We need one half of a pivot joint for a wagon's folding side frame. It ends an aluminium tube of 20 × 12 mm with a 1.2 wall, and turns against a second half on another tube.

Take the pivot's axis as datum and look from outboard, with the tube pointing left. The tube's axis lies 13 mm above the pivot, so that two tubes can fold side by side. The tube's end is 24 mm left of the pivot, and a 4.1 mm cross hole goes through it 8 mm from that end. The two halves meet in the tube's mid-plane. Yours is outboard; the other fills the inboard side out to 20 mm from the pivot. A cloth cover lies 8.5 mm outboard of the mid-plane.

The pivot pin is 6 mm with a head 10.5 across and 3.6 high, which must not rub the cloth. It carries 240 N, mostly along the tube, and double over kerbs. The joint turns by up to about 145°, by hand, outdoors. 8,000 a year.

An offset plug, a neck and a bearing disc in one piece call for moulding, and 8,000 a year carries the tool. Glass-filled nylon is stiff, runs on its partner without grease and doesn't rust.

The disc is 40 mm across and 8 thick, just inside the cover. A 12.6 mm counterbore leaves 4.5 mm under the pin's head and sinks it almost flush. At 480 N the hole's wall bears 480 / (6 × 4.5) = 18 MPa.

The plug goes 22 mm into the tube, 17.4 × 9.4 mm, which leaves 0.1 a side. It has to take the moment of a pull that runs 13 mm beside it, 480 × 13 = 6.2 N m, so it is deep in the tube's wide direction. A 4 mm rivet through the tube's hole keeps it in.

Solid, these sections would sink and warp. The disc is hollowed from its joint face to a 3 mm skin with six spokes. Neck and plug are cored too, with a boss left round the rivet.

The part in FreeCAD (millimetres):

```python
"""Outer knuckle A."""

import math

import FreeCAD as App
import Part
from FreeCAD import Vector

PIVOT_HOLE = 6.2
PIN_HOLE = 4.1
PLAY = 0.1
BAR_W = 20
BAR_T = 12
BAR_WALL = 1.2
KNUCKLE_R, KNUCKLE_T, KNUCKLE_SEAT, KNUCKLE_OFFSET, KNUCKLE_NECK = 20, 8, 4.5, 13, 24
PLUG_L, PLUG_PIN = 22, 8


def bore(d, place, reach=600):
    """Cutter for a through hole along z."""
    return Part.makeCylinder(d / 2, reach, Vector(*place, -reach / 2))


def post(d, z0, z1, place=(0, 0), draft=0.0):
    """Round boss or blind hole, d across at z0, which narrows toward z1 by the draft."""
    height = abs(z1 - z0)
    end_r = d / 2 - height * math.tan(math.radians(draft))
    return Part.makeCone(d / 2, end_r, height, Vector(*place, z0), Vector(0, 0, z1 - z0))


def rectangle(x0, x1, y, width):
    """Corners of a rectangle from x0 to x1, centred on y, counterclockwise."""
    return [(x0, y - width / 2), (x1, y - width / 2), (x1, y + width / 2), (x0, y + width / 2)]


def prism(points, z0, z1, draft):
    """Prism on a convex counterclockwise outline at z0, which narrows toward z1 by the draft."""
    inset = abs(z1 - z0) * math.tan(math.radians(draft))
    foot = [Vector(x, y, z0) for x, y in points]
    top = []
    for i, p in enumerate(foot):
        a = (p - foot[i - 1]).normalize()
        b = (foot[(i + 1) % len(foot)] - p).normalize()
        top.append(p + (b - a) * (inset / a.cross(b).z) + Vector(0, 0, z1 - z0))
    return Part.makeLoft([Part.makePolygon(w + w[:1]) for w in (foot, top)], True, True)


def knuckle(hand, face):
    """Half of a knuckle about its pivot. Its tube lies toward -x, offset to the side hand; its disc lies outboard (face 1) or inboard (-1)."""
    axis, plug_w, plug_t = hand * KNUCKLE_OFFSET, BAR_W - 2 * BAR_WALL - 2 * PLAY, BAR_T - 2 * BAR_WALL - 2 * PLAY
    low, high, pin = axis - hand * BAR_W / 2, axis + hand * BAR_W / 2, (-KNUCKLE_NECK - PLUG_PIN, axis)

    # Plug
    outline = rectangle(-KNUCKLE_NECK - PLUG_L, -KNUCKLE_NECK + 1, axis, plug_w)
    plug = prism(outline, 0, plug_t / 2, 1).fuse(prism(outline, 0, -plug_t / 2, 1)).removeSplitter()
    plug = plug.makeChamfer(0.9, [e for e in plug.Edges if abs(e.CenterOfMass.z) > plug_t / 2 - PLAY])

    # Neck, cleared for the disc of the other half
    outline = [(-KNUCKLE_NECK, low), (-8, low), (0, hand * (KNUCKLE_R - 1)), (-3, high), (-KNUCKLE_NECK, high)][::hand]
    neck = prism(outline, 0, BAR_T / 2, 1).fuse(prism(outline, 0, -BAR_T / 2, 1)).removeSplitter()
    piece = plug.fuse(neck).removeSplitter()
    piece = piece.cut(post(2 * KNUCKLE_R + 0.8, 0, -face * KNUCKLE_T, draft=-1))

    # Disc and its seat
    disc = post(2 * KNUCKLE_R, 0, face * KNUCKLE_T, draft=1)
    disc = disc.makeFillet(1.2, [e for e in disc.Edges if e.CenterOfMass.z * face > KNUCKLE_T - PLAY])
    piece = piece.fuse(disc).removeSplitter()
    piece = piece.cut(post(12.6, face * KNUCKLE_T, face * KNUCKLE_SEAT, draft=2))

    # Pockets between the ribs of the disc
    end = face * (KNUCKLE_T - 3)
    pocket = post(2 * (KNUCKLE_R - 3), 0, end, draft=1).cut(post(2 * 8.8, 0, end, draft=-1))
    rib = prism(rectangle(-KNUCKLE_R, KNUCKLE_R, 0, 2), 0, end, -1)
    for i in range(3):
        pocket = pocket.cut(rib.rotated(Vector(0, 0, 0), Vector(0, 0, 1), i * 120))
    piece = piece.cut(pocket)

    # Pocket in the neck
    start, end = -face * BAR_T / 2, face * (BAR_T / 2 - 3)
    pocket = prism(rectangle(1.6 - KNUCKLE_NECK, 16.6 - KNUCKLE_NECK, axis, BAR_W - 5), start, end, 1)
    piece = piece.cut(pocket.cut(post(2 * (KNUCKLE_R - 0.8), start, end, draft=-1)))

    # Pockets in the plug, around the pin boss and a middle rib
    for s in (-1, 1):
        start, end = s * plug_t / 2, s * 1.7
        pocket = prism(rectangle(-KNUCKLE_NECK - PLUG_L + 2, -KNUCKLE_NECK - 2, axis, plug_w - 5), start, end, 1)
        pocket = pocket.cut(post(8, start, end, pin, draft=-1))
        pocket = pocket.cut(prism(rectangle(pin[0] - PLUG_L, pin[0] + PLUG_L, axis, 2.4), start, end, -1))
        piece = piece.cut(pocket)

    piece = piece.cut(bore(PIVOT_HOLE, (0, 0)))
    piece = piece.cut(bore(PIN_HOLE, pin))
    return piece.removeSplitter()


def make_outer_knuckle_a():
    return knuckle(1, 1)


result = make_outer_knuckle_a()
Part.show(result)
```
